The column is the turning shoulder of a 2 m welding robot: it stands on the axis 1 reducer and carries the axis 2 reducer and both motors, under peak torques of 2,200 N m about axis 1 and 2,400 N m about axis 2. Measured from axis 1 and the floor, the reducer's rim, 300 mm across, is at 201 mm height with a pilot of 250 mm, 27 long; a 182 mm gear turns in oil at 262 to 278 mm, and a fixed 72 mm cable tube rises through the middle to 308. Axis 2 lies crosswise 160 mm forward and 450 up, with a 206 mm reducer pilot on a face 80 mm to the link's side and a 126 mm square motor 4 mm to the other, while a like motor stands upright at 308 mm height, 115 mm from axis 1 and 79° round from the front, away from the link; 2,000 are needed a year.

Any give in this piece is magnified at 2 m, so I choose ductile iron, more than twice as stiff as aluminium. The shape is hollow in several directions, which calls for sand casting in a package of cores; four sides are then milled.

It is a round pot, a hollow upright and a crosswise drum in one. The pot, with a wall of about 8 mm, encloses the gear and its oil, and its roof carries the upright motor and the cable tube's shaft seal.

The lower bore is 30 mm deep for a pilot of 27, so that the reducer seats on its rim alone. Twenty-four M10 threads on 278 mm hold it. The drum has twenty on 232 mm; even at 25 kN each, friction carries 20 × 25 × 0.15 × 0.116 = 8.7 kN m against 2.4.

Cast pads take the stop buffers and the cable clamps, and a boss at the top has an M12 thread for a lifting eye.

The model, in CadQuery:

```python
"""Column."""

import math
import cadquery as cq

A2_OUT = 160
A2_UP = 450
RANGE = {"A1": (-170, 170), "A2": (-185, 65), "A3": (-120, 180), "A4": (-165, 165), "A5": (-115, 140)}
OVERRUN = 3  # from the end of the range to the buffers of axes 2 and 3
GAUGE_PIN = 6
STOCK = 3  # machining allowance on castings
LEAD = 0.8  # lead-in chamfer of seats
PITCH = {3: 0.5, 4: 0.7, 5: 0.8, 6: 1, 8: 1.25, 10: 1.5, 12: 1.75, 14: 1.5, 17: 1, 20: 1.5, 23: 1}  # ISO 261; fine from M14, for plugs, glands and sockets
COLUMN_LOW = 201
A1_PILOT = 250
A1_CASE_PCD = 278
A1_PILOT_L = 27  # the column is bored past it, so that the reducer seats on its rim alone
A1_MODULE = 2
A1_PINION = 26
A1_WHEEL = 89
A1_MOTOR_WAY, A1_MOTOR_TURN, DECK, LEDGE = 79, 21, 308, 250
CLAMP_AT, CLAMP_TURN = (-64, -147, LEDGE), -23
A1_FILL = (-82, 48, DECK)  # oil goes in until it covers the centre gear, which is seen from here
A1_GAUGE_R, A1_GAUGE_WAY, A1_GAUGE_LOW = 166, 143, 218
A2_BUFFER_AT = (-2, -128, 275)
DRUM_D = 272
A2_SEAT = 80
A2_PILOT = 206
A2_CASE_PCD = 232
A2_CASE_ANGLES = [a + half for half in (0, 180) for a in (-31, -22, -13, -4, 5, 14, 64, 73, 105, 114)]
A2_MOTOR_FACE = -4
A2_GAUGE_R, A2_GAUGE_WAY = 142, 42
FRONT_BUFFER, HORN_FACE = (32, 20, 8), (112, -136, 137)  # across, high, stud; its seat as the link sees it at its forward stop
CLAMP_SCREWS = 48
LARGE_PILOT, LARGE_PCD, LARGE_SCREW = 110, 130, 8
THIN_DEPTH = 1.5
THIN_WIDTH = 2.7
X, Y, Z = cq.Vector(1, 0, 0), cq.Vector(0, 1, 0), cq.Vector(0, 0, 1)


def pos(x, y, z=0):
    return cq.Location(cq.Vector(x, y, z))


def turn(angle, axis=(0, 0, 1)):
    return cq.Location((0, 0, 0), axis, angle)


def origin(frame):
    return cq.Vector(*frame.toTuple()[0])


ON_A2 = pos(A2_OUT, 0, A2_UP) * turn(90, (1, 0, 0))
ON_A1_PINION = turn(A1_MOTOR_WAY) * pos(A1_MODULE * (A1_PINION + A1_WHEEL) / 2, 0)
mx, my = origin(ON_A1_PINION).x, origin(ON_A1_PINION).y
ON_A1_MOTOR = pos(mx, my, DECK) * turn(180 + A1_MOTOR_TURN) * turn(180, (1, 0, 0))
ON_A2_MOTOR = ON_A2 * pos(0, 0, A2_MOTOR_FACE) * turn(90)
ON_CLAMP = pos(*CLAMP_AT) * turn(CLAMP_TURN)
DECK_HOLES = [(-19, -11), (-19, 11)]
ON_DECK_BRACKET = turn(10) * pos(-40, 0, DECK)
AT_FRONT_STOP = ON_A2 * turn(-OVERRUN - RANGE["A2"][1])


def polar(r, angle):
    return r * math.cos(math.radians(angle)), r * math.sin(math.radians(angle))


def circle_of(pcd, angles, start=0):
    """Points on a bolt circle: at the angles given, or so many evenly spaced."""
    return [polar(pcd / 2, a + start) for a in ([360 * k / angles for k in range(angles)] if isinstance(angles, int) else angles)]


def spots(frame, points, height=0):
    return [origin(frame * pos(u, v, height)) for u, v in points]


def way(frame, direction=Z):
    return origin(frame * cq.Location(direction)) - origin(frame)


def outline(points):
    """A wire through corners (u, v) or (u, v, radius)."""
    face = cq.Face.makeFromWires(cq.Wire.makePolygon([cq.Vector(*p[:2]) for p in points], close=True))
    for u, v, radius in (p for p in points if len(p) > 2):
        corner = min(face.Vertices(), key=lambda vertex: (vertex.Center() - cq.Vector(u, v)).Length)
        face = face.fillet2D(radius, [corner])
    return face.outerWire()


def turned(profile, frame=cq.Location()):
    """A profile of (radius, height) revolved about the frame's Z."""
    wire = outline(profile).moved(cq.Location(cq.Plane.named("XZ")))
    return cq.Workplane("XZ").add(wire).toPending().revolve(360, (0, 0, 0), (0, 1, 0)).solids().val().moved(frame)


def prism(shape, low, high, frame=cq.Location(), draft=0):
    """An outline drawn from one height to another along the frame's Z, narrowing by the draft."""
    solid = cq.Workplane("XY").add(outline(shape)).toPending().extrude(abs(high - low), taper=draft).solids().val()
    if high < low:
        solid = solid.mirror("XY")
    return solid.moved(frame * pos(0, 0, low))


def oblong(u0, u1, v0, v1, radius):
    return [(u, v, radius) for u, v in ((u0, v0), (u1, v0), (u1, v1), (u0, v1))]


def block(x0, x1, y0, y1, z0, z1):
    return cq.Solid.makeBox(x1 - x0, y1 - y0, z1 - z0, cq.Vector(x0, y0, z0))


def rod(d, start, along, length):
    return cq.Solid.makeCylinder(d / 2, length, cq.Vector(*start), along)


def softened(solid, radius, end):
    """The solid with the edges of its end face rounded."""
    return cq.Workplane(obj=solid).faces(end).edges().fillet(radius).solids().val()


def blend(part, radius, solid):
    """Joins a solid to the part, with a fillet where they meet."""
    joined = part.union(solid)
    old = cq.Compound.makeCompound(part.val().Edges() + solid.Edges())
    seams = [e for e in joined.val().Edges()
             if any(cq.Vertex.makeVertex(*e.positionAt(t).toTuple()).distance(old) > 0.001 for t in (0.3, 0.6))]
    return joined.newObject(seams).fillet(radius)


SIDE = cq.Location(cq.Plane.named("XZ"))  # outlines in x and z, heights toward -y


def section(x, y0, y1, z0, z1, above, below, mid, slope):
    """The outline across X: two superellipse halves that lean in from the widest line."""
    y, half, edges = (y0 + y1) / 2, (y1 - y0) / 2, []
    for high, power in ((z1 - mid, above), (z0 - mid, below)):
        lean = min(slope * abs(high), 0.6 * half)
        turns = [k * math.pi / 400 for k in range(401)]
        rise = [abs(math.sin(t)) ** (2 / power) if 0 < k < 400 else 0 for k, t in enumerate(turns)]
        fine = [cq.Vector(x, y + (half - lean * r) * math.copysign(abs(math.cos(t)) ** (2 / power), math.cos(t)), mid + high * r) for t, r in zip(turns, rise)]
        run = [0]
        for a, b in zip(fine, fine[1:]):
            run.append(run[-1] + (b - a).Length)
        points = [fine[0]]
        for k in range(1, 16):
            s = run[-1] * k / 16
            i = max(j for j, length in enumerate(run) if length <= s)
            points.append(fine[i] + (fine[i + 1] - fine[i]) * ((s - run[i]) / (run[i + 1] - run[i])))
        points.append(fine[-1])
        ways = [cq.Vector(0, -lean, sign * high).normalized() * (run[-1] / 16) for sign in (1, -1)]
        edges.append(cq.Edge.makeSpline(points, tangents=ways, parameters=[float(k) for k in range(17)], scale=False))
    return cq.Wire.assembleEdges(edges)


def evened(rows, step):
    """Rows at even steps, on curves that pass through the given ones and never overshoot them."""
    steps = [math.hypot(b[0] - a[0], max(abs(v - u) for u, v in zip(a[1:5], b[1:5]))) for a, b in zip(rows, rows[1:])]
    rates = [[(v - u) / h for u, v in zip(a, b)] for a, b, h in zip(rows, rows[1:], steps)]
    slopes = [rates[0], *([2 * p * q / (p + q) if p * q > 0 else 0 for p, q in zip(a, b)] for a, b in zip(rates, rates[1:])), rates[-1]]
    out, count = [], min(max(round(sum(steps) / step), 16), 48)
    for i in range(count):
        s, k = i * sum(steps) / (count - 1), 0
        while k < len(steps) - 1 and s > steps[k]:
            s, k = s - steps[k], k + 1
        t, h = s / steps[k], steps[k]
        out.append([(1 + 2 * t) * (1 - t) ** 2 * a + t * (1 - t) ** 2 * h * p + t * t * (3 - 2 * t) * b + t * t * (t - 1) * h * q for a, b, p, q in zip(rows[k], rows[k + 1], slopes[k], slopes[k + 1])])
    return out


def lofted(rows, at, draft=1.5, step=12):
    """A smooth solid along X through rows of x, y0, y1, bottom, top, fullness above and below, widest line."""
    return cq.Solid.makeLoft([section(*r, math.tan(math.radians(draft))).moved(at) for r in evened(rows, step)])


class Cut:
    def __init__(self, kind, name, at, out, size, depth, inner=0, lead=0, along=None):
        self.kind, self.name, self.out, self.size, self.depth = kind, name, out, size, depth
        self.at = [cq.Vector(p) for p in at]
        self.inner, self.lead, self.along = inner, lead, along


POINT = math.tan(math.radians(20)) / 2  # height of a 140 degree drill point, in diameters


def seat(name, at, out, d, rise, inner=0, lead=0):
    return Cut("seat", name, at, out, d, rise, inner, lead)


def flat(name, at, out, along, length, width, radius, rise):
    return Cut("flat", name, at, out, (length, width, radius), rise, along=along)


def reamed(name, at, out, d, depth):
    return Cut("ream", name, at, out, d, depth, depth + 2)


def tapped(name, at, out, m, depth, drill_to=0):
    return Cut("tap", name, at, out, m, depth, drill_to or depth + 3 * PITCH[m])


def pilot_drill(cut):
    return round(cut.size - PITCH[cut.size] + 0.01, 1) if cut.kind == "tap" else cut.size - 0.2


def cutter(cut):
    """What one feature takes away, about its own origin."""
    if cut.kind == "flat":
        length, width, radius = cut.size
        return prism(oblong(-length / 2, length / 2, -width / 2, width / 2, radius), 0, cut.depth + 0.5)
    r = cut.size / 2
    if cut.kind == "seat":
        mouth = [(r, cut.depth - cut.lead), (r + 2 * cut.lead, cut.depth + cut.lead)] if cut.lead else [(r, cut.depth + 0.5)]
        return turned([(cut.inner / 2, 0), (r, 0), *mouth, (cut.inner / 2, mouth[-1][1])])
    d, deep = pilot_drill(cut), cut.inner
    return turned([(0, -deep - POINT * d), (d / 2, -deep), (d / 2, -cut.depth), (r, -cut.depth), (r, 1), (0, 1)])


def machine(part, cuts):
    """Takes the features off the part: first the seats and flats, then the holes."""
    for holes in (False, True):
        tools = []
        for cut in cuts:
            if holes == (cut.kind not in ("seat", "flat")):
                tool = cutter(cut)
                tools += [tool.moved(cq.Location(cq.Plane(p, cut.along, cut.out))) for p in cut.at]
        part = part.cut(cq.Workplane().newObject(tools), clean=False)
    return part


def motor_seat(name, frame, face_d, rise, wall):
    """Face, recess for the O-ring, pilot bore and four threads for a flanged motor."""
    out = -way(frame)
    return [seat(name + " face", spots(frame, O), out, face_d, rise, LARGE_PILOT - 10),
            seat(name + " O-ring", spots(frame, O, THIN_DEPTH), out, LARGE_PILOT + 2 * THIN_WIDTH, THIN_DEPTH, LARGE_PILOT - 10),
            seat(name + " pilot", spots(frame, O, wall), out, LARGE_PILOT, wall - THIN_DEPTH, LARGE_PILOT - 10, LEAD / 2),
            tapped(name + " screws", spots(frame, circle_of(LARGE_PCD, 4, 45)), out, LARGE_SCREW, 1.5 * LARGE_SCREW + 3)]


O = [(0, 0)]
A1_GAUGE = polar(A1_GAUGE_R, A1_GAUGE_WAY)
HERE = cq.Location()
UPRIGHT = cq.Location(cq.Plane(cq.Vector(0, 0, 0), Z, Y))
UPRIGHT_ROWS = [(212, 30, 140, -70, 50, 2.5, 2.5, 0), (255, 36, 149, -92, 56, 2.5, 3, 0), (290, 44, 164, -88, 34, 2.5, 4, 0),
                (325, 50, 205, -78, 12, 2.5, 5, 0), (365, 50, 246, -74, 5, 2.5, 5, 0), (410, 44, 262, -70, 4, 2.5, 5, 0)]
UPRIGHT_ROOM = [(232, 50, 132, -62, 40, 2.5, 2.5, 0), (260, 50, 140, -78, 42, 2.5, 3, 0), (292, 56, 153, -76, 20, 2.5, 4, -10),
                (327, 60, 190, -67, 0, 2.5, 4, -20), (367, 60, 215, -62, -6, 2.5, 4, -25)]
EYE_AT = (228, -34, 586)
A2_FILL = ((A2_OUT, -42, A2_UP + 131), Z)
A2_DRAIN = ((A2_OUT, -A2_MOTOR_FACE, A2_UP - 110), Y)
SIDE_PORT, FRONT_PORT = ((45, -146, 256), -Y), ((*polar(148, -12), 242), cq.Vector(*polar(1, -12)))  # they serve axis 1 when the robot hangs on a wall
ON_HORN = AT_FRONT_STOP * cq.Location(cq.Plane(cq.Vector(*HORN_FACE), X, Y))


def column_skin():
    skin = cq.Workplane(obj=turned([(0, COLUMN_LOW - STOCK), (148, COLUMN_LOW - STOCK), (148, 262, 40), (116, DECK + STOCK, 14), (0, DECK + STOCK)], turn(90)))
    skin = blend(skin, 10, lofted(UPRIGHT_ROWS, UPRIGHT, step=8))
    skin = blend(skin, 6, turned([(0, A2_MOTOR_FACE - STOCK), (DRUM_D / 2, A2_MOTOR_FACE - STOCK, 7), (DRUM_D / 2 - 3, A2_SEAT + STOCK), (0, A2_SEAT + STOCK)], ON_A2 * turn(170)))
    skin = skin.union(turned([(0, 236), (48, 236, 10), (86, 286, 8), (86, DECK + STOCK), (0, DECK + STOCK)], pos(mx, my) * turn(-90)))  # pinion housing
    skin = blend(skin, 6, prism([(EYE_AT[0] - 21, -2, 4), (EYE_AT[0] - 19, -54, 17), (EYE_AT[0] + 19, -54, 17), (EYE_AT[0] + 21, -2, 4)], 545, EYE_AT[2] + 2))  # boss for a lifting eye
    skin = skin.union(softened(prism(oblong(120, A2_GAUGE_R + 10, -13, 13, 6), 1, 26, ON_A2 * turn(A2_GAUGE_WAY), 3), 4, "<Y"))  # gauge boss
    skin = blend(skin, 3, prism(oblong(130, A1_GAUGE_R + 10, -10, 10, 9), A1_GAUGE_LOW, A1_GAUGE_LOW + 18, turn(A1_GAUGE_WAY), 2))  # gauge ear
    skin = blend(skin, 4, softened(prism(oblong(28, 80, 241, 271, 8), 80, 148, SIDE, 2), 2, "<Y"))  # oil boss
    skin = blend(skin, 4, prism(oblong(-12, 12, -33, 40, 8), -13.5, 2, ON_CLAMP))  # lug for the conduit clamp
    skin = skin.union(prism(oblong(-25, 25, -14, 20, 5), -30, 2, pos(*A2_BUFFER_AT)))  # seat of the rear buffer
    return skin.union(prism(oblong(-17, 22, -16, 50, 8), 0, -28, ON_HORN, 2))  # horn for the front buffer


def column_rooms():
    pot = (
        cq.Workplane(obj=turned([(0, COLUMN_LOW - 10), (A1_PILOT / 2 - STOCK, COLUMN_LOW - 10), (A1_PILOT / 2 - STOCK, 229), (140, 231, 5), (140, 260, 30), (114, DECK - 12, 8),
                                 (38, DECK - 12), (38, DECK + 10), (0, DECK + 10)], turn(90)))
        .cut(cq.Workplane(obj=block(-130, 84, -160, -102, 220, 320)).cut(rod(A1_PILOT - 2 * STOCK + 1, (0, 0, 200), Z, 32.5)))
        .cut(rod(36, (-22, 0, 0), -Z, 20).moved(ON_DECK_BRACKET))  # keeps the bracket's screws out of the oil
        .union(cq.Workplane(obj=lofted(UPRIGHT_ROOM, UPRIGHT))
               .cut(turned([(0, -60), (DRUM_D / 2 + 9, -60), (DRUM_D / 2 + 9, 6), (DRUM_D / 2 - 1, 20), (DRUM_D / 2 - 1, 140), (0, 140)], ON_A2)))
        .cut(cq.Workplane(obj=turned([(LARGE_PILOT / 2 - 6, 286), (84, 286), (84, DECK), (LARGE_PILOT / 2 - 6, DECK)], pos(mx, my)))
             .cut(rod(76, (0, 0, 280), Z, 40)))
        .union(turned([(0, 245), (42, 245, 6), (LARGE_PILOT / 2 - STOCK, 260), (LARGE_PILOT / 2 - STOCK, DECK + 10), (0, DECK + 10)], pos(mx, my) * turn(90)))
    )
    drum = (
        cq.Workplane(obj=turned([(0, -15), (LARGE_PILOT / 2 - STOCK, -15), (LARGE_PILOT / 2 - STOCK, 20), (84, 20, 4), (90, 6, 4), (126, 6, 8), (125, 52, 5), (A2_PILOT / 2 - STOCK, 54),
                                 (A2_PILOT / 2 - STOCK, A2_SEAT + 10), (0, A2_SEAT + 10)], ON_A2))
        .cut(rod(32, A2_FILL[0], -Z, 14))
        .cut(softened(rod(28, EYE_AT, -Z, 38), 6, "<Z"))
    )
    return cq.Workplane().newObject([pot.solids().val(), *drum.solids().vals()])


A1_CASE_HOLES = circle_of(A1_CASE_PCD, 24, 7.5)
A2_CASE_HOLES = circle_of(A2_CASE_PCD, A2_CASE_ANGLES)
CLAMP_HOLES = [(0, -CLAMP_SCREWS / 2), (0, CLAMP_SCREWS / 2)]
BUFFER_HOLES = [(-12, 0), (12, 0)]


def column_cuts():
    return [seat("reducer face", [(0, 0, COLUMN_LOW)], -Z, 304, STOCK, 236),
            seat("reducer pilot", [(0, 0, COLUMN_LOW + A1_PILOT_L + STOCK)], -Z, A1_PILOT, A1_PILOT_L + STOCK, 236, LEAD),
            tapped("reducer screws", spots(HERE, A1_CASE_HOLES, COLUMN_LOW), -Z, 10, 19),
            seat("drum face", spots(ON_A2, O, A2_SEAT), -Y, 276, STOCK + 2, 190),
            seat("drum pilot", spots(ON_A2, O, 52), -Y, A2_PILOT, A2_SEAT - 52, 190, LEAD),
            tapped("drum screws", spots(ON_A2, A2_CASE_HOLES, A2_SEAT), -Y, 10, 19),
            *motor_seat("A2 motor", ON_A2_MOTOR, 272, 14, 25),
            *motor_seat("A1 motor", ON_A1_MOTOR, 180, STOCK, 10),
            flat("bracket seat", spots(ON_DECK_BRACKET, [(-15, 0)]), Z, way(ON_DECK_BRACKET, Y), 82, 32, 11, STOCK),
            seat("seal seat", [(0, 0, DECK - 2)], -Z, 84, 20, 70, LEAD),
            tapped("bracket screws", spots(ON_DECK_BRACKET, DECK_HOLES), Z, 5, 11),
            flat("ledge", [(-70, -152, LEDGE)], Z, Y, 84, 80, 11, 62),
            flat("buffer seat", spots(pos(*A2_BUFFER_AT), [(-9, -4)]), Z, X, 74, 40, 11, 36),
            tapped("clamp and buffer screws", spots(ON_CLAMP, CLAMP_HOLES) + spots(pos(*A2_BUFFER_AT), BUFFER_HOLES), Z, 6, 15.5, 17),
            seat("eye face", [EYE_AT], Z, 84, 2),
            tapped("eye thread", [EYE_AT], Z, 12, 24, 28),  # for an eyebolt DIN 580 M12
            reamed("A1 gauge hole", [(*A1_GAUGE, A1_GAUGE_LOW)], -Z, GAUGE_PIN, 19),
            reamed("A2 gauge hole", spots(ON_A2, [polar(A2_GAUGE_R, A2_GAUGE_WAY)], 1), Y, GAUGE_PIN, 26),
            *[c for (at, out), deep in (((A1_FILL, Z), 20), (SIDE_PORT, 48), (A2_FILL, 20), (A2_DRAIN, 20)) for c in (seat("plug seat", [at], out, 22, 6), tapped("plug", [at], out, 14, 17.5, deep))],
            tapped("front port", FRONT_PORT[:1], FRONT_PORT[1], 14, 16, 19),
            tapped("front buffer", [origin(ON_HORN)], way(ON_HORN), FRONT_BUFFER[2], 18.5, 21)]


result = machine(column_skin().cut(column_rooms()), column_cuts())
```
